- Large gear on the turning axis of a palletizing robot; it passes the motor's torque to a hollow reducer.
- Meshes with a 31-tooth pinion: module 2, 20°, straight-cut, axis 125 mm away. The pinion's teeth run from the datum to 30 above it.
- Datum: the top of the reducer's input flange, 144 mm across, with six M8 threads on a 128 circle. An 80 mm sleeve rises through its middle.
- A spacer ring, 87 mm across, stands on the gear round the sleeve, 16 above the datum.
- Housing: 208 mm across, 30 mm high above the flange.
- Torque 267 N·m at peak, reversing, in grease.
- Quantity: 150 a year.

The centre distance asks for 94 teeth, which makes the gear 192 across the tips. That leaves 8 mm all round in the housing.

The teeth are 27 wide, but the screws and the spacer ring need a lower seat. So the middle is a 16 mm web with a recess above it, 146 across and 11 deep. The M8 heads are 8 high and stay 3 below the rim. About 18 mm of solid rim remains under the tooth roots.

Six screws at about 26 kN each grip 6 × 26 × 0.15 × 64 = 1,500 N·m, over five times the peak torque. Friction alone carries the drive, and the 9 mm holes need no fit.

16MnCr5 is turned, hobbed and drilled soft, then case-hardened for the flanks. Hardening distorts it a little, so the 80 mm bore and the clamped face are ground afterwards; they make the gear run true on its sleeve.

CAD program (CadQuery, mm):

```python
"""Centre gear."""

import math
import cadquery as cq

CLEAR = {3: 3.4, 4: 4.5, 5: 5.5, 6: 6.6, 8: 9, 10: 11, 12: 13.5, 16: 17.5, 20: 22}  # ISO 273 medium
GEAR_BEARING_BORE = 80
MODULE = 2
WHEEL_TEETH = 94
BACKLASH = 0.12
WHEEL_FACE = 27
WHEEL_WEB = 16
WHEEL_RECESS = 146
WHEEL_CIRCLE = 128
WHEEL_SCREWS = 6
EDGE = 0.5


def polar(radius, angle):
    return radius * math.cos(math.radians(angle)), radius * math.sin(math.radians(angle))


outer = MODULE * (WHEEL_TEETH + 2) / 2
bore = GEAR_BEARING_BORE / 2
recess = WHEEL_RECESS / 2

blank = (
    cq.Workplane("XZ")
    .polyline([
        (outer - EDGE, 0),
        (outer, EDGE),
        (outer, WHEEL_FACE - EDGE),
        (outer - EDGE, WHEEL_FACE),
        (recess + EDGE, WHEEL_FACE),
        (recess, WHEEL_FACE - EDGE),
        (recess, WHEEL_WEB),
        (bore + EDGE, WHEEL_WEB),
        (bore, WHEEL_WEB - EDGE),
        (bore, EDGE),
        (bore + EDGE, 0),
    ])
    .close()
    .revolve(360, (0, 0, 0), (0, 1, 0))
)

screw_holes = (
    cq.Workplane("XY")
    .polarArray(WHEEL_CIRCLE / 2, 0, 360, WHEEL_SCREWS)
    .circle(CLEAR[8] / 2)
    .extrude(WHEEL_WEB + 1)
)

pitch = MODULE * WHEEL_TEETH / 2
base, root, tip = pitch * math.cos(math.radians(20)), pitch - 1.25 * MODULE, pitch + MODULE + 0.3


def gap(radius):
    roll = math.acos(min(base / radius, 1))
    return math.degrees((math.pi * MODULE / 2 + BACKLASH) / (2 * pitch) - math.tan(math.radians(20)) + math.radians(20) + math.tan(roll) - roll)


radii = [root + (tip - root) * k / 6 for k in range(7)]
left, right = [[polar(radius, side * gap(radius)) for radius in radii] for side in (1, -1)]
cutter = (
    cq.Workplane("XY", origin=(0, 0, -1))
    .spline(right)
    .lineTo(*left[-1])
    .spline(left[-2::-1], includeCurrent=True)
    .close()
    .extrude(WHEEL_FACE + 2)
    .val()
)
spaces = (
    cq.Workplane("XY")
    .polarArray(0, 180 / WHEEL_TEETH, 360, WHEEL_TEETH)
    .eachpoint(lambda loc: cutter.moved(loc))
)

result = blank.cut(screw_holes).cut(spaces)
```
